Design the outer half of a toy robot's right boot, shin and foot in one. Positions are (mm behind the knee axis, mm above the floor); depths count from the seam plane.

- Knee (0, 90): the thigh's tongue swings ±16°. Its bore is 8.15 mm, its outer face 3 mm outboard.
- Dowel (11, 90): 3 × 24 mm, its middle 5 mm inboard, where it carries a 3 mm thick link.
- The inner half has 4.95 mm sockets, 1.2 mm deep, with screw wells behind, at (−26.5, 73), (0, 90), (−35.5, 24.5) and (26, 41). The last two also clamp the drive's 2 mm plate, centred on the seam.
- The drive reaches 19.5 mm outboard.
- The sole's top edge runs (−59, 25.5), (−24, 11), (47, 13).
- A 21 mm trim disc with a 3 mm peg sits at (5, 30.5).

The knee takes 67 N fore and aft. The outer face is on show and may have no visible fasteners. Indoor use, 60,000 a year.

The half has to carry a knee and a dowel while its outside stays clean. It is injection moulded in ABS and drawn straight outward, with 1.8 mm walls and flanks that lean about 2°.

Four posts carry 4.8 mm spigots, which locate in the inner half's sockets. Their 1.82 mm pilot holes are blind, so every screw head stays on the inner side. The two drive posts stop 1 mm short of the seam and clamp the plate.

The knee post is 7.9 mm across. The tongue needs only 3.2 mm of room on this side, and beyond it a 2.4 mm web ties the post to the top wall. The web stands upright, so it stiffens the post mainly against upright loads. Fore and aft the post runs free for 16 mm to the outer wall, but it is screwed end to end to the inner half's post. Taken as one 40 mm beam held only at its ends, the pair sees 67 × 40 / 4 = 670 N·mm, or 14 MPa in this post; ABS yields at about 40 MPa. The dowel's post runs on past the seam to within 0.2 mm of the link. That supports the dowel right beside its load, in a hole 10.5 mm deep.

The trim disc gets a 21.3 mm recess and a 3.1 mm peg hole. The lower edge follows the sole with 0.05 mm to spare.

The part in FreeCAD (millimetres):

```python
"""Right outer boot. The knee axis lies at y = 3, so y is 3 more than the brief's distance behind it; z = 0 is the floor.
The seam is at x = -38, and outboard is toward -x. The boot is built as the left one, with its seam at x = 38, and mirrored at the end."""

import math
import FreeCAD as App
import Part
from FreeCAD import Vector

WALL = 1.8
DRAFT = 0.8  # degrees, on ribs, seats and cut ends
FLANK_DRAFT, END_DRAFT = 0.035, 0.02  # slopes of the shells' flanks and ends
LEG_Y = 3
KNEE_Z = 90
THIGH_SEAM, BOOT_SEAM = 33, 38
SHIN = [(29, -10, 33, 22), (38, -17.5, 36, 23.5), (51, -27.5, 37.5, 25.5), (62, -32, 36.5, 25.5), (74, -32.3, 33, 23.5), (84, -30.5, 27.5, 19.3),
        (90.5, -28.6, 23.5, 17.3), (96.5, -26.5, 21.5, 15.3)]
SHIN_CORNERS = (0.26, 0.3, 0.4, 0.43)
TOE_MARK = (-43.2, 27.4)
KNEE_STEP = -21.5, 91.5  # above this height the shin plate steps back to the knee
KNEE_EAR, KNEE_EAR_FACE = [(-8.5, 90, 6), (-3.5, 79.5, 6), (9.5, 79.5, 6), (13.5, 91, 6), (3, 103.5, 4.5)], 17.8  # outline; depth of the face
INSTEP, INSTEP_FRONT, INSTEP_DEPTH = 39.6, -14, 21  # the channel between shin and foot: its top, and the neck in it
GROOVE_W, GROOVE_T = 1, 0.45
TOE_LINE = [(-30, 17), (-54, 27)]  # under the toe cap
TOE = (0.3, 0.45, 0.36, 0.35)
FOOT = [(8, -50, 45.8, 33.6, TOE), (13, -50, 45.6, 33, TOE), (22, -48.8, 44.3, 29.3, TOE), (29, -44.5, 40.5, 26.3, (0.24, 0.36, 0.35, 0.4)), (33.5, -37.5, 36.5, 24.6, (0.18, 0.28, 0.35, 0.5)),
        (36, -24, 33, 22, (0.18, 0.28, 0.35, 0.5)), (37, -13, 30, 19, 0.3)]
WELT = [(-56, 25.5), (-21, 11), (50, 13)]
ANKLE, ANKLE_FACE, DISC_D = (8, 30.5), 28.8, 21  # centre; depth of the cover
CALF = [(15, [(-22, 53, 6), (-8, 40, 6), (24, 41, 6), (24, 73, 6), (9, 86, 6), (-20, 81, 6)]),
        (30, [(-1, 55, 2), (2, 51, 2), (10, 51, 2), (11, 66, 2), (8, 70, 2), (0, 69, 2)])]  # the guard on the outer shin: depth and outline of its foot and crown
SCREW_L = 8
PILOT_D = 1.82
POST_D, COLLAR_D = 5.4, 6.3
SPIGOT_D, SPIGOT_L, SEAT = 4.8, 1.2, 1.8
PLAY = 0.2
PEG_HOLE_D = 3.1
FRAME_T = 2
FRAME_EYES = [(-32.5, 24.5), (29, 41)]
LINK_OFFSET = 11
LINK_T = 3
EYE_LEAD = 0.5
LINK_Y = LEG_Y + LINK_OFFSET
LINK_PIN_D, LINK_PIN_L, LINK_POST_D = 3, 24, 6.2  # dowel pin ISO 2338, seated in both halves of the boot
KNEE_D = 7.9
TONGUE_X = 8
SHIN_SCREW = (-23.5, 73)


def x(depth):
    """The place of a depth measured outward from the seam."""
    return BOOT_SEAM + depth


def full_row(row):
    corners = row[4] if isinstance(row[4], tuple) else (row[4],)
    return (*row[:4], *(corners * 4)[:4], row[5] if len(row) > 5 else 0.64)


def flowing(rows, step=0.2):
    """Close rows on curves that pass through the given ones and never overshoot them."""
    rates = [[(v - u) / (b[0] - a[0]) for u, v in zip(a, b)] for a, b in zip(rows, rows[1:])]
    inner = [[2 * p * q / (p + q) if p * q > 0 else 0 for p, q in zip(a, b)] for a, b in zip(rates, rates[1:])]
    slopes, out = [rates[0], *inner, rates[-1]], []
    for a, b, p, q in zip(rows, rows[1:], slopes, slopes[1:]):
        h = b[0] - a[0]
        count = max(round(h / step), 2)
        for t in (i / count for i in range(count)):
            out.append([(1 + 2 * t) * (1 - t) ** 2 * u + t * (1 - t) ** 2 * h * m + t * t * (3 - 2 * t) * v + t * t * (t - 1) * h * n for u, v, m, n in zip(a, b, p, q)])
    return out + [list(rows[-1])]


def hollowed(rows, wall, closed):
    """The rows of the room inside: it stops short of a closed end and runs past an open one."""
    out = []
    for k, row in enumerate(rows):
        if closed[0] and row[0] < rows[0][0] + wall or closed[1] and row[0] > rows[-1][0] - wall:
            continue
        near = [(r, math.sqrt(wall ** 2 - (r[0] - row[0]) ** 2)) for r in rows[max(k - 20, 0):k + 21] if abs(r[0] - row[0]) < wall]
        low, high, top = max(r[1] + w for r, w in near), min(r[2] - w for r, w in near), min(r[3] - w for r, w in near)
        if high - low > 2 and top > 1:
            out.append([row[0], low, high, top, *row[4:]])
    past = lambda a, b: [u + (u - v) * 0.6 / abs(a[0] - b[0]) for u, v in zip(a, b)]
    return [past(out[0], out[1])] * (not closed[0]) + out + [past(out[-1], out[-2])] * (not closed[1])


def spaced(rows, pitch):
    """Rows at even distances along the surface."""
    run = [0]
    for a, b in zip(rows, rows[1:]):
        run.append(run[-1] + math.hypot(b[0] - a[0], max(abs(b[i] - a[i]) for i in (1, 2, 3))))
    count, out = max(round(run[-1] / pitch), 5), []
    for s in (run[-1] * i / count for i in range(count + 1)):
        k = min(sum(r <= s for r in run), len(rows) - 1)
        t = (s - run[k - 1]) / (run[k] - run[k - 1])
        out.append([u + (v - u) * t for u, v in zip(rows[k - 1], rows[k])])
    return out


def arch(row, tilt, lean, foot):
    """The closed wire of one half section; its flanks lean in for draft and start at the height foot."""
    station, low, high, top, low_u, low_h, high_u, high_h, full = row
    mid, half = (low + high) / 2, (high - low) / 2
    corners = [(low, top * (1 - low_h)), (low + half * low_u, top), (high - half * high_u, top), (high, top * (1 - high_h))]
    between = [(low, foot), *(((a[0] + b[0]) / 2, (a[1] + b[1]) / 2) for a, b in zip(corners, corners[1:])), (high, foot)]
    poles = [(m[0] + (c[0] - m[0]) * full, m[1] + (c[1] - m[1]) * full) for k, c in enumerate(corners) for m in between[k:k + 2]]
    poles = [(mid + (u - mid) * (1 - min(lean / half, 0.4 / top) * h), h) for u, h in (between[0], *poles, between[-1])]
    spots = [Vector(x(h), u, station + tilt * h) for u, h in poles]
    curve = Part.BSplineCurve()
    curve.buildFromPolesMultsKnots(spots, (4, 2, 2, 2, 4), (0.0, 1.0, 2.0, 3.0, 4.0), False, 3)
    return Part.Wire([curve.toShape(), Part.makeLine(spots[-1], spots[0])])


def sculpted(rows, wall=0.0, closed=(True, True), pitch=3.5, foot=0.4, crown=END_DRAFT):
    """A smooth body through rows, drafted from the seam and reaching a little past it.
    With wall: the room inside. crown: the slope of the ends."""
    fine = flowing([full_row(r) for r in rows])
    rows = spaced(hollowed(fine, wall, closed) if wall else fine, pitch)
    first, last, wires = rows[0][0], rows[-1][0], []
    for k, row in enumerate(rows):
        a, b = rows[max(k - 1, 0)], rows[min(k + 1, len(rows) - 1)]
        steep = min(math.hypot(1, max(abs(b[1] - a[1]), abs(b[2] - a[2])) / (b[0] - a[0])), 3)
        share = (row[0] - first) / (last - first)
        tilt = crown * (closed[0] * (1 - share) - closed[1] * share)
        wires.append(arch(row, tilt, FLANK_DRAFT * steep, -foot - wall / 4))
    return Part.makeLoft(wires, True, False, False, 8)


def lifted(axis, level, point):
    """A point of a plane square to the axis: (y, z) for x, (x, z) for y, (x, y) for z."""
    u, v = point
    if axis == "x":
        return Vector(level, u, v)
    return Vector(u, level, v) if axis == "y" else Vector(u, v, level)


def grown(points, by):
    """A polygon with every side moved outward."""
    turn = math.copysign(1, sum(a[0] * b[1] - b[0] * a[1] for a, b in zip(points, [*points[1:], points[0]])))
    out = []
    for a, b, c in zip([points[-1], *points], points, [*points[1:], points[0]]):
        m, n = (Vector(q[1] - p[1], p[0] - q[0], 0).normalize() * turn for p, q in ((a, b), (b, c)))
        shift = (m + n) * (by / (1 + m.dot(n)))
        out.append((b[0] + shift.x, b[1] + shift.y, *(r + by if r + by > 0.2 else 0.2 for r in b[2:])))
    return out


def outline(axis, level, points):
    """A closed wire through (u, v) or (u, v, corner radius)."""
    spots, ends = [lifted(axis, level, p[:2]) for p in points], []
    for k, p in enumerate(points):
        back, on = ((spots[i] - spots[k]).normalize() for i in (k - 1, (k + 1) % len(points)))
        half = back.getAngle(on) / 2
        r = p[2] if len(p) > 2 else 0
        crown = (back + on).normalize() * (r / math.sin(half) - r) if r else Vector()
        ends.append((spots[k] + back * (r / math.tan(half)), spots[k] + crown, spots[k] + on * (r / math.tan(half)), r))
    edges = []
    for (a, m, b, r), after in zip(ends, [*ends[1:], ends[0]]):
        edges += ([Part.Arc(a, m, b).toShape()] if r else []) + [Part.makeLine(b, after[0])]
    return Part.Wire(edges)


def prism(axis, start, end, points, draft=0.0):
    """An outline drawn along an axis from start to end; with draft it widens on its way."""
    if draft:
        far = grown(points, abs(end - start) * math.tan(math.radians(draft)))
        return Part.makeLoft([outline(axis, start, points), outline(axis, end, far)], True, True)
    return Part.Face(outline(axis, start, points)).extrude(lifted(axis, end - start, (0, 0)))


def oblong(u0, u1, v0, v1, r=0):
    return [(u, v, r) if r else (u, v) for u, v in ((u0, v0), (u1, v0), (u1, v1), (u0, v1))]


def turned(wire, at):
    """A profile revolved about the line along x through at."""
    solid = Part.Face(wire).revolve(Vector(0, *at), Vector(1, 0, 0), 360)
    if solid.Volume < 0:
        solid.reverse()
    return solid


def pin(start, end, at, d, draft=0.0):
    """A round bar along x, d across at start; with draft it widens on its way."""
    base, way, length = Vector(start, *at), Vector(math.copysign(1, end - start), 0, 0), abs(end - start)
    if draft:
        return Part.makeCone(d / 2, d / 2 + length * math.tan(math.radians(draft)), length, base, way)
    return Part.makeCylinder(d / 2, length, base, way)


# Screws that draw the two halves together: place, room left between the posts for a plate that they clamp, and post diameter
BOOT_FIXINGS = [(SHIN_SCREW, 0, POST_D), ((LEG_Y, KNEE_Z), 0, KNEE_D), *((eye, FRAME_T, COLLAR_D) for eye in FRAME_EYES)]


def screw_post(at, gap, d):
    return pin(x(gap / 2 or -2), x(45), at, d, 0.55)


def spigot(at, gap):
    return pin(x(-gap / 2 - SPIGOT_L), x(gap / 2 + 0.7), at, SPIGOT_D, 0.55)


def pilot_hole(at, gap, skin):
    """A pilot hole from the spigot's tip that stops short of the skin."""
    tip = x(-gap / 2 - SPIGOT_L)
    line = Part.makeLine(Vector(tip, *at), Vector(tip + 60, *at))
    reach = max(v.X for v in line.common(skin).Vertexes) - tip
    length = min(max(reach - 2.8, SCREW_L - SEAT + 0.7), 20)
    return pin(tip - 0.1, tip - 0.1 + length, at, PILOT_D, -0.55)


def below_welt(lift=0.0):
    points = [*((y, z + lift) for y, z in WELT), (WELT[-1][0], -5), (WELT[0][0], -5)]
    far = grown(points, -45 * math.tan(math.radians(DRAFT)))
    return Part.makeLoft([outline("x", x(-45), far), outline("x", x(0), points), outline("x", x(45), far)], True, True)


def shin_skin(wall=0.0):
    return sculpted([(*row, SHIN_CORNERS, 0.8) for row in SHIN], wall, pitch=4)


def foot_skin(wall=0.0):
    return sculpted(FOOT, wall, (False, True), 3.5, 1.2, crown=0.05)


def groove(line, under):
    """A line seen from the side, sunk as far as the skin under it."""
    a, b = (Vector(*p, 0) for p in line)
    along = (b - a).normalize()
    across = Vector(along.y, -along.x, 0) * (GROOVE_W / 2)
    edges = [(p.x, p.y) for p in (a + across, b + across, b - across, a - across)]
    return prism("x", x(-0.2), x(36), grown(edges, -0.2), 0.6).cut(under)


def boot_skin(wall=0.0):
    """Shin and foot in one, with knee ear, ankle cover and calf guard."""
    shin, foot = shin_skin(wall), foot_skin(wall)
    if not wall:
        foot = foot.cut(groove(TOE_LINE, foot_skin(GROOVE_T)))
    step_y, step_z = KNEE_STEP[0] + wall, KNEE_STEP[1] - wall
    shin = shin.cut(Part.makeLoft([outline("x", x(depth), [(-45, step_z - drop), (step_y + back, step_z - drop), (step_y + back + 1, 105), (-45, 105)])
                                   for depth, drop, back in ((-2, 0, -0.3), (30, 1.5, 6.5))], True, True))
    neck = prism("z", 20, 50, [(x(depth), y, *r) for depth, y, *r in grown([(-5, INSTEP_FRONT - 0.2), (INSTEP_DEPTH, INSTEP_FRONT + 0.8, 7), (INSTEP_DEPTH, 8), (-5, 8)], -wall)])
    shin = shin.cut(prism("x", x(-2), x(32), grown(oblong(-45, -6, 25, INSTEP), wall), DRAFT).cut(neck))
    body = shin.fuse(foot)
    face, r = ANKLE_FACE - wall, DISC_D / 2 + 1.5 - 0.45 * wall
    profile = [(face, 0), (face, r), (23.5 - wall * 0.7, 16.8 - wall * 0.75), (10, 17.4 - wall), (10, 0)]
    extras = [turned(outline("y", ANKLE[0], [(x(depth), ANKLE[1] - r) for depth, r in profile]), ANKLE),
              prism("x", x(KNEE_EAR_FACE - wall), x(1), grown(KNEE_EAR, -wall - 0.3), 1),
              Part.makeLoft([outline("x", x(depth - wall), grown(shape, -wall * 0.4)) for depth, shape in CALF], True, True)]
    return body.fuse(extras)


def toe_lozenge():
    spot = lambda u, v: Vector(x(u), TOE_MARK[0], TOE_MARK[1] - v)
    chord = math.hypot(9.5 - 6.6, 2.95)
    sagitta = 3.1 - math.sqrt(3.1 ** 2 - chord ** 2 / 4)
    middle = spot((6.6 + 9.5) / 2 + sagitta * 2.95 / chord, 2.95 / 2 + sagitta * (9.5 - 6.6) / chord)
    sides = Part.makePolygon([spot(9.5, 0), spot(-1, 0), spot(-1, 3.3), spot(6.6, 2.95)])
    nose = Part.Arc(spot(6.6, 2.95), middle, spot(9.5, 0)).toShape()
    return turned(Part.Wire([*sides.Edges, nose]), TOE_MARK)


def make_left_outer_boot():
    skin, link_at = boot_skin(), (LINK_Y, KNEE_Z)
    slot_end = THIGH_SEAM + TONGUE_X + PLAY
    link_face, pin_end = THIGH_SEAM + LINK_T / 2 + PLAY, THIGH_SEAM + LINK_PIN_L / 2 + PLAY

    # Toe lozenge, and the panel on the calf guard
    panel = prism("x", x(CALF[1][0] + 1), x(CALF[1][0] - 0.5), oblong(2, 8, 58, 66.5, 1), 20)
    body = skin.fuse([toe_lozenge(), panel])

    # Upright webs tie the posts of knee and link pin to the top wall
    inside = [pin(link_face, x(30), link_at, LINK_POST_D, 0.55), *(screw_post(*fixing) for fixing in BOOT_FIXINGS)]
    inside += [prism("x", slot_end, x(30), oblong(y - half, y + half, low, 102), 0.55) for y, half, low in ((LEG_Y, 1.2, KNEE_Z), (LINK_Y, 1, KNEE_Z - 7))]
    body = body.cut(boot_skin(WALL).cut(inside))
    past_seam = Part.makeBox(300, 600, 600, Vector(BOOT_SEAM - 300, -300, -200))
    body = body.cut([past_seam, below_welt(0.05)])

    # The mouth for the thigh's tongue and the link
    body = body.cut(prism("x", slot_end, x(-3), oblong(-10.5, LINK_Y + 4.8, KNEE_Z + 4.3, 110), 0.55))

    body = body.fuse([pin(link_face, x(1), link_at, LINK_POST_D, 0.55), *(spigot(at, gap) for at, gap, _ in BOOT_FIXINGS)])
    body = body.cut(pin(x(ANKLE_FACE), x(36), ANKLE, DISC_D + 0.3, 10))
    body = body.cut([pin(x(25), x(32), ANKLE, PEG_HOLE_D), pin(link_face, x(11), link_at, 2, -0.55)])
    body = body.cut([pin(link_face - 1, pin_end, link_at, LINK_PIN_D + 0.03), pin(link_face + EYE_LEAD, link_face - 0.1, link_at, LINK_PIN_D + 0.03, 30)])
    body = body.cut([pilot_hole(at, gap, skin) for at, gap, _ in BOOT_FIXINGS])
    return body.removeSplitter()


piece = make_left_outer_boot()

result = piece.mirror(Vector(0, 0, 0), Vector(1, 0, 0))
Part.show(result)
```
